A tablet must turn with a robot's base joint without any hole in the joint. The part to design goes over that joint and carries the tablet's arm. The joint is an upright barrel 116 mm across, with a cap whose rim is 119.4 mm across and whose top is up to 73 mm above the axis of a level branch, also 116 mm thick, that leaves at 0°. At 180° a welded tube 55 mm across carries the tablet, its axis 16 mm below the branch's; it pulls down with about 3 N m. A rubber edging 2 mm thick may rest on the branch. The base turns at 180°/s. It must fit on site with hand tools. Up to 4,000 are needed a year.

The branch is the only feature that gives both height and heading, so the part sits astride it. I saw a 136 x 6 mm tube at 45°. The slanted edge, with its rubber, drops over the branch and can go no lower and turn no further.

The 124 mm bore passes the cap's rim with 2.3 mm all round. The top is 75 mm above the branch's axis, clear of the cap. On the tablet's side the wall runs down to 52 mm below the axis, where the sharp tip is milled flat, so the welded tube meets metal all round.

Six M5 threads take set screws. Four, at 75° and 105° on each side, face each other in one plane, so tightening them doesn't tilt the part. Two lower ones steady it. The 6 mm wall gives each 7.5 pitches of thread. The grip under sudden stops is to be tested.

The part in OpenSCAD (millimetres):

```openscad
// Hood. Slips over the base joint until its slanted edge, lined with the trim, sits astride the branch: that sets its height and heading.

$fn = 240;

r = 58;
HOOD_D = 136;
HOOD_WALL = 6;
HOOD_TOP = 75;
HOOD_LOW = -52;
HOOD_CUT = -2;
HOOD_SLANT = 45;
HOOD_SCREWS = [for (place = [[75, 26], [105, 26], [113, -6]], side = [1, -1]) [side * place[0], place[1]]];  // angle and z: two opposed pairs clamp, the low pair steadies
eps = 0.1;


// A plain ring.
module band(inner, outer, low, high) {
    translate([0, 0, low])
        difference() {
            cylinder(r = outer, h = high - low);
            translate([0, 0, -eps])
                cylinder(r = inner, h = high - low + 2 * eps);
        }
}


// Everything below the plane through z on the axis that rises toward +x.
module below_slanted(z, angle) {
    translate([0, 0, z])
        rotate([0, -angle, 0])
            translate([-HOOD_D, -HOOD_D, -HOOD_D])
                cube([2 * HOOD_D, 2 * HOOD_D, HOOD_D]);
}


module hood_screw_places() {
    for (place = HOOD_SCREWS)
        rotate([0, 0, place[0]])
            translate([r + 10, 0, place[1]])
                rotate([0, 90, 0])
                    children();
}


module hood() {
    difference() {
        band(HOOD_D / 2 - HOOD_WALL, HOOD_D / 2, HOOD_LOW, HOOD_TOP);
        below_slanted(HOOD_CUT, HOOD_SLANT);
        hood_screw_places()
            cylinder(r = 2.5, h = 14, center = true, $fn = 96);
    }
}

hood();
```
